- Drives a toy drone's rotor shaft from a small motor, 5 to 1, and passes the rotor's lift to a bearing.
- Origin: foot of the rotor shaft, on its axis; z up; mm.
- Pinion: 12 teeth, module 0.4, 20 degrees, profile shift +0.3, axis 14.4 away, from z 1.5 to 5.5. Total backlash 0.12.
- Shaft: knurled to 2.1 from z 0 to 5, pressed in from above.
- Oil-soaked sintered bronze bush above: 4 outside, 2 bore, underside at z 5.5. It takes 0.61 N of lift; the rotor needs 0.4 end play.
- Fixed plate above at z 5.5, fixed ribs below at z -2.1.
- Torque 7.4 mN m at most, 7,200 rpm, no lubrication after assembly.
- 400,000 a year.

At a pitch radius of 12 mm, 7.4 mN m is 0.62 N on the teeth. On a 2.4 mm face that makes a root stress of about 1.6 MPa, so a PA6 moulding is ample.

There are 60 teeth with a shift of -0.3, which keeps the centres at 14.4 mm beside the pinion's +0.3. The face spans z 2.1 to 4.5. The pinion is longer, so the teeth stay fully in mesh through the end play.

The rim is joined to the hub by a 0.8 mm web with four 5.4 mm holes, to save weight on a part that must change speed quickly.

The hub is 5.1 mm long. Its 2.0 mm bore grips the 2.1 mm knurl, with a lead-in at the top. Its upper end stops 0.4 mm below the bush and bears on it in flight. Teeth and bore are cut in one mould half, so they stay concentric.

The part in CadQuery (millimetres):

```python
"""Main gear. The origin is on the shaft's axis, 8.5 above its foot: add 8.5 to z here for heights from the foot."""

import math
import cadquery as cq

DRAFT = 0.6
RIM_DRAFT = 2
MODULE = 0.4
GEAR_TEETH = 60
PRESSURE_ANGLE, SHIFT, BACKLASH = 20, 0.3, 0.12
CARRIER_Z = -3  # underside of the plate
END_PLAY = 0.4
GEAR_HUB_Z = CARRIER_Z - END_PLAY
GEAR_TOP, GEAR_FACE, GEAR_WEB, GEAR_RIM_R, GEAR_HUB_D = -4, 2.4, 0.8, 10.3, 4
SHAFT_Z = -8.5
KNURL_D = 2.1


def slope(angle):
    return math.tan(math.radians(angle))


def peg(d, root, tip, taper=DRAFT):
    """A round boss or core pin along z: d across at its tip, wider by the draft toward its root."""
    height = abs(tip - root)
    way = cq.Vector(0, 0, 1 if tip > root else -1)
    return cq.Workplane(obj=cq.Solid.makeCone(d / 2 + height * slope(taper), d / 2, height, cq.Vector(0, 0, root), way))


def gear_outline(plane, teeth, shift):
    """Involute teeth, the first on +x; each wheel gives half of the backlash."""
    pitch_r, angle = MODULE * teeth / 2, math.radians(PRESSURE_ANGLE)
    base_r, tip_r, root_r = pitch_r * math.cos(angle), pitch_r + MODULE * (0.9 + shift), pitch_r - MODULE * (1.25 - shift)
    half = (MODULE * (math.pi / 2 + 2 * shift * math.tan(angle)) - BACKLASH / 2) / (2 * pitch_r) + math.tan(angle) - angle
    flank = [(r, half - math.tan(math.acos(base_r / r)) + math.acos(base_r / r)) for r in (root_r + (tip_r - root_r) * (k / 4) ** 1.5 for k in range(5))]

    def at(r, turn, tooth):
        turn += 2 * math.pi * tooth / teeth
        return r * math.cos(turn), r * math.sin(turn)

    outline = plane
    for k in range(teeth):
        rise, fall = [at(r, -turn, k) for r, turn in flank], [at(r, turn, k) for r, turn in flank[::-1]]
        outline = outline.spline(rise).lineTo(*fall[0]).spline(fall)
        if k < teeth - 1:
            outline = outline.lineTo(*at(root_r, -flank[0][1], k + 1))
    return outline.close()


web = GEAR_TOP - GEAR_FACE / 2
gear = gear_outline(cq.Workplane("XY", origin=(0, 0, GEAR_TOP - GEAR_FACE)), GEAR_TEETH, -SHIFT).extrude(GEAR_FACE)
for way in (1, -1):
    gear = gear.cut(peg(2 * GEAR_RIM_R, web + way * GEAR_FACE / 2, web + way * GEAR_WEB / 2, RIM_DRAFT))
gear = gear.union(peg(GEAR_HUB_D - 0.4, web, GEAR_HUB_Z))  # bears on the bush above
gear = gear.union(peg(GEAR_HUB_D, web, SHAFT_Z))

foot = cq.Workplane("XY", origin=(0, 0, SHAFT_Z))
gear = gear.cut(foot.polarArray(6.3, 45, 360, 4).circle(2.7).extrude(GEAR_HUB_Z - SHAFT_Z))
gear = gear.cut(foot.circle((KNURL_D - 0.1) / 2).extrude(GEAR_HUB_Z - SHAFT_Z))
gear = gear.cut(peg(KNURL_D - 0.1, GEAR_HUB_Z, GEAR_HUB_Z - 0.3, 30))

result = gear
```
